- Holds a 2.4 kg battery in a robot that climbs stairs and may land upside down. The pack goes in and out from below, through the floor.
- Datum: the floor's top face, under the pack's centre; X forward, Z up, mm.
- Pack: 108 (X) × 160 (Y) × 70 high, underside at Z −2.6, with a 1 mm tape on its Y sides.
- Foam: 2 mm on all four sides with 0.25 mm play, and 4 mm when squeezed on top.
- Floor: 3 thick, opening 117 × 166.5. M4 studs at X ±12, Y ±95.
- The pack's socket, on its top at X 27 to 41, Y 49 to 67, faces forward and must stay free for plug and leads.
- The part enters from above through an opening 210 wide, which lobes for the lid's screws narrow to 180 at X −54 to −36 and at X 46 to 64. A lid closes at Z 80.
- Dry interior; 100 a year.

The pack needs a stop above it and on four sides, and an open way down. A cross of 2 mm 5052 does this: laser-cut flat, then folded into a top hat with two legs and two end walls. One part replaces a box, and no welding is needed.

Inside it measures 112.5 × 166.5 mm, which is the pack with tape, foam and play. The crown's underside is at Z 71.4, so the foam on top is squeezed to 4 mm.

The legs are 50 mm wide and end in feet out to Y ±103, with 4.5 mm holes for the studs. The end walls are 70 mm wide and reach 3 mm down into the floor's opening, so the pack's lower end is held too. The cross leaves the four corners open, and the socket lies in one of them, 2 mm clear of the leg. The cross's inner corners are rounded to 3 mm.

The part in build123d (millimetres):

```python
"""Battery saddle. A top hat over the battery, whose feet stand on z = 0, with a wall before and behind the pack that reaches down into the bay."""

from math import hypot
from build123d import *

SHEET = 3
THIN, THIN_BEND = 2, 2  # brackets
HULL_Z = 41  # half the hull's depth; FLOOR_Z, HATCH_Z, BATTERY_Z and SADDLE_Z count from its middle, 38 above the floor's top face
FLOOR_Z = SHEET - HULL_Z
GASKET_SQUEEZED = 1
HATCH_Z = -HULL_Z - GASKET_SQUEEZED
CLEAR = {3: 3.4, 4: 4.5, 5: 5.5}  # clearance holes
BATTERY = (108, 160, 70)
TAPE_T = 1
PAD_SQUEEZED = 4
LINER_T = 2
LINER_SQUEEZED = 1.4
BATTERY_Z, BATTERY_PLAY = HATCH_Z + LINER_SQUEEZED, 0.25
SADDLE_W, SADDLE_END_W, SADDLE_FOOT_Y, SADDLE_CORNER = 50, 70, 103, 3  # widths of its legs and of its end walls
SADDLE_X, SADDLE_Y = BATTERY[0] / 2 + BATTERY_PLAY + LINER_T, BATTERY[1] / 2 + TAPE_T + BATTERY_PLAY + LINER_T  # its inner faces
SADDLE_Z = BATTERY_Z + BATTERY[2] + PAD_SQUEEZED
SADDLE_STUDS = [(x, y) for x in (-12, 12) for y in (95, -95)]
BASE = (Align.CENTER, Align.CENTER, Align.MIN)

leg, end, crown = SADDLE_Y + THIN / 2, SADDLE_X + THIN / 2, SADDLE_Z - FLOOR_Z + THIN / 2
with BuildPart() as saddle:
    with BuildSketch(Plane.YZ):
        with BuildLine():
            FilletPolyline((-SADDLE_FOOT_Y, THIN / 2), (-leg, THIN / 2), (-leg, crown), (leg, crown), (leg, THIN / 2), (SADDLE_FOOT_Y, THIN / 2), radius=THIN_BEND + THIN / 2)
        trace(line_width=THIN)
    extrude(amount=SADDLE_W / 2, both=True)
    with BuildSketch(Plane.XZ):
        with BuildLine():
            FilletPolyline((-end, -SHEET), (-end, crown), (end, crown), (end, -SHEET), radius=THIN_BEND + THIN / 2)
        trace(line_width=THIN)
    extrude(amount=SADDLE_END_W / 2, both=True)
    fillet([e for e in saddle.edges().filter_by(Axis.Z) if hypot(abs(e.center().X) - SADDLE_W / 2, abs(e.center().Y) - SADDLE_END_W / 2) < 0.1], SADDLE_CORNER)
    with Locations(*SADDLE_STUDS):
        Cylinder(CLEAR[4] / 2, THIN, align=BASE, mode=Mode.SUBTRACT)

result = saddle.part
```
